A drone stands on the radar box beneath it, and the box's lower corners hit the ground first. Protect one such corner. Datum: the upright corner line at ground level. The box fills x < 0, y > 0; z is up.

- The long wall lies in y = 0, the short wall in x = 0. Both are 1 mm aluminium and start at z = 10.
- A thin plastic floor tray forms the bottom, its underside at z = 3. It must never touch flat ground. A screw holds it from below at (−24, 7); keep clear of the head, 5.5 mm wide and 2.4 mm high.
- Fixing holes with plastic bosses behind them: (−16, 0, 21) and (0, 10, 21).
- Openings in the walls begin 33 mm from the corner.
- Worst landing: all 9.6 kg at 3 g on this corner, 283 N upward.
- Stones, mud, wet grass. Replaceable in the field.
- 200 per year.

283 N is the figure to meet. If the thin floor gives way, the two screws take it all: 142 N each on 3 mm of plastic under a 2.9 mm screw, or 16 MPa. PA12 bears that and is tough enough for stones, though a real landing still needs testing.

The bumper wraps the corner with two flanges, 5 mm thick and 36 mm high. One runs 29 mm along the long wall, the other 20 mm along the short one, both short of the openings. A 3 mm foot turns in under the tray and keeps it off flat ground.

Counterbores 2 mm deep take most of the screw heads, which stay reachable from outside. Outer edges are rounded so that grass and stones slide off.

The two counterbored screw holes lie at right angles. Sintering makes them without slides, and 200 a year would hardly pay for a mould.

CAD program (build123d, mm):

```python
"""Right corner bumper."""

from build123d import *

UP = (0, 0, 1)
FORE = (1, 0, 0)
ADD = Mode.ADD
CUT = Mode.SUBTRACT
M3_CLEAR = 3.4
BOX_X = 205
BOX_Y = 155
FLOOR_Z = 3
LONG_X = 189
SHORT_Y = 145
ROWS = (149, 104, 21)
BUMPER_W = 30
BUMPER_H = 36
BUMPER_T = 5
BUMPER_SEAT = 3


def on(at, way=UP, x_dir=None):
    return Plane(Vector(at), x_dir=x_dir, z_dir=Vector(way))


def oblong(plane, length, width, r=0):
    with BuildSketch(plane) as sketch:
        RectangleRounded(length, width, r) if r else Rectangle(length, width)
    return sketch.sketch


def disc(plane, d, other=None):
    with BuildSketch(plane) as sketch:
        Ellipse(d / 2, other / 2) if other else Circle(d / 2)
    return sketch.sketch


def block(x, y, z, r=0, mode=ADD):
    """A pad or pocket between two values on each axis, with upright corners of radius r."""
    extrude(oblong(on((sum(x) / 2, sum(y) / 2, min(z))), abs(x[1] - x[0]), abs(y[1] - y[0]), r), abs(z[1] - z[0]), mode=mode)


def boss(spots, way, d, length, mode=ADD):
    spots = spots if isinstance(spots, list) else [spots]
    extrude([disc(on(at, way), d).face() for at in spots], length, dir=Vector(way).normalized(), mode=mode)


def hole(spots, way, d, depth):
    boss(spots, way, d, depth, CUT)


def bumper_seats(spots, way):
    hole(spots, way, M3_CLEAR, BUMPER_T)
    hole([Vector(at) + Vector(way) * BUMPER_SEAT for at in spots], way, 6.5, BUMPER_T)


hand = -1

with BuildPart() as part:
    block((BUMPER_T - BUMPER_W - 4, BUMPER_T), (-hand * 20, hand * BUMPER_T), (0, BUMPER_H), 5)
    fillet(part.faces().filter_by(Axis.Z).edges(), 3)
    block((-40, 0), (-hand * 40, 0), (FLOOR_Z, BUMPER_H), mode=CUT)
    block((-40, -19), (-hand * 40, -hand * 3), (0, FLOOR_Z), mode=CUT)
    bumper_seats([(LONG_X - BOX_X, 0, ROWS[2])], (0, hand, 0))
    bumper_seats([(0, hand * (SHORT_Y - BOX_Y), ROWS[2])], FORE)

result = part.part
```
